Inside a 20 mm air cylinder, a ring magnet travels with the piston and trips switches outside the wall. This part carries the magnet.

Zero is the face toward the rod's shoulder, and the piston's flat face stands 7.2 mm behind it. The rod's shank through the middle is 5.98 mm; its shoulder is 7.97 mm across. Tightening the piston clamps the part between shoulder and piston face with about 1,500 N. The magnet is 19 mm outside, 12 mm inside and 4 mm long, and it is brittle. A rubber washer 15 mm across sits on the rod ahead of zero and passes the end-stop blow, 251 N plus impact, into this part.

The field must reach the switches. 5,000 a year.

The magnet must not feel the clamping force, so the part is a flange with a hub that carries the load past it.

The flange is 19 mm across and 3 mm thick. It backs the washer and shields the magnet from the end-stop blow. The hub is 11.8 mm across and reaches 7.2 mm in all. That leaves 4.2 mm for a 4 mm magnet, which sits captive with 0.2 mm of play both ways.

Aluminium 6061-T6 does not draw the field away from the switches, as steel would. It is strong enough: the shoulder bears on about 15.7 mm² inside its edges, and 1,500 N there gives 96 MPa.

It is turned from bar, with hub, bore and the face toward the piston in one chucking so that they run true. The 6 mm bore locates on the shank.

The model, in OpenSCAD:

```openscad
// Magnet carrier.

$fn = 96;

LEAD = 0.3;  // lead-in chamfer of holes and shaft ends
MAGNET_D = 19;
MAGNET_BORE = 12;
MAGNET_L = 4;
MAGNET_PLAY = 0.2;
CARRIER_FLANGE = 3;
PILOT_D = 6;
CARRIER_L = CARRIER_FLANGE + MAGNET_L + MAGNET_PLAY;

module carrier() {
    flange_r = MAGNET_D / 2;
    boss_r = (MAGNET_BORE - MAGNET_PLAY) / 2;
    pilot_r = PILOT_D / 2;

    rotate_extrude()
        polygon([
            [pilot_r + LEAD, 0],
            [flange_r - LEAD, 0],
            [flange_r, LEAD],
            [flange_r, CARRIER_FLANGE],
            [boss_r, CARRIER_FLANGE],
            [boss_r, CARRIER_L - LEAD],
            [boss_r - LEAD, CARRIER_L],
            [pilot_r, CARRIER_L],
            [pilot_r, LEAD]
        ]);
}

carrier();
```
